Top plate of a clamping hook that reaches over the edge of a wall panel.
- Datum: outer face of the finger plate, at its top edge. The finger is 140 mm wide and 12.7 mm thick, and hangs from this part.
- Two upright ribs, 12.7 mm thick with 72 mm between them, stand on the part. Over the panel they are about 49 mm high. In front they reach 26 mm beyond the datum and run down the finger's outer face, welded to it; at the back they turn down into the hook's tail, 329 mm behind the datum.
- The panel's top edge passes 5 mm below the finger's top edge.
- The clamp frame leaves 90 mm to each side of the hook's middle.
- Grip force: 9 kN, pushing the finger outward 140 mm below the datum.
- Everything is welded together.
- Need: 240 a year.

Gripping tries to open the hook, which stretches its underside. This plate closes the section there: the ribs give height, and the plate gives area where the pull is.

It is 12.7 mm S355, laser-cut, 277 mm long and as wide as the finger, 140 mm, so the finger's whole top edge can be welded to it. Together with the ribs it has a second moment of about 970,000 mm⁴. The bending of 9 kN × 159 mm = 1.43 kN·m and the pull together give some 30 MPa in the plate and 60 MPa at the ribs' upper edge, midway over the panel.

The plate ends 52 mm before the tail. Over its last 40 mm it narrows to 105 mm, 4 mm beyond each rib, which leaves a ledge for the weld and passes the force into the ribs gradually. Between plate and tail the ribs, 55 mm high there, carry the bending alone: 9 kN × 180 mm = 1.62 kN·m and the pull give some 130 MPa at their lower edge. That is twice the stress over the panel, but well below the 355 MPa at which S355 yields. The shape is symmetric, so one part serves both hooks.

The model, in CadQuery:

```python
"""Hook arm. The brief's datum lies at x = FINGER_X, z = 0 (the plate's underside); the tail lies toward +x."""

import cadquery as cq

T6 = 6.35
T13 = 12.7
PANEL = (160, 2500, 500)
PANEL_X = -490
HOOK_W = 140
RIB_GAP = 72
RUBBER_T = 8
FINGER_X = PANEL_X - PANEL[0] - RUBBER_T - T6 - T13  # outer face of the finger


def about_x(half):
    """Completes an outline that is symmetric about the x axis."""
    return half + [(x, -y) for x, y in reversed(half)]


def make_arm_plate():
    return (
        cq.Workplane("XY")
        .polyline(about_x([(FINGER_X, HOOK_W / 2), (-440, HOOK_W / 2), (-400, RIB_GAP / 2 + T13 + 4)]))
        .close()
        .extrude(T13)
        .edges("|Z").filter(lambda e: abs(e.Center().x + 440) < 1).fillet(20)
        .edges("|Z and >X").fillet(5)
    )


result = make_arm_plate()
```
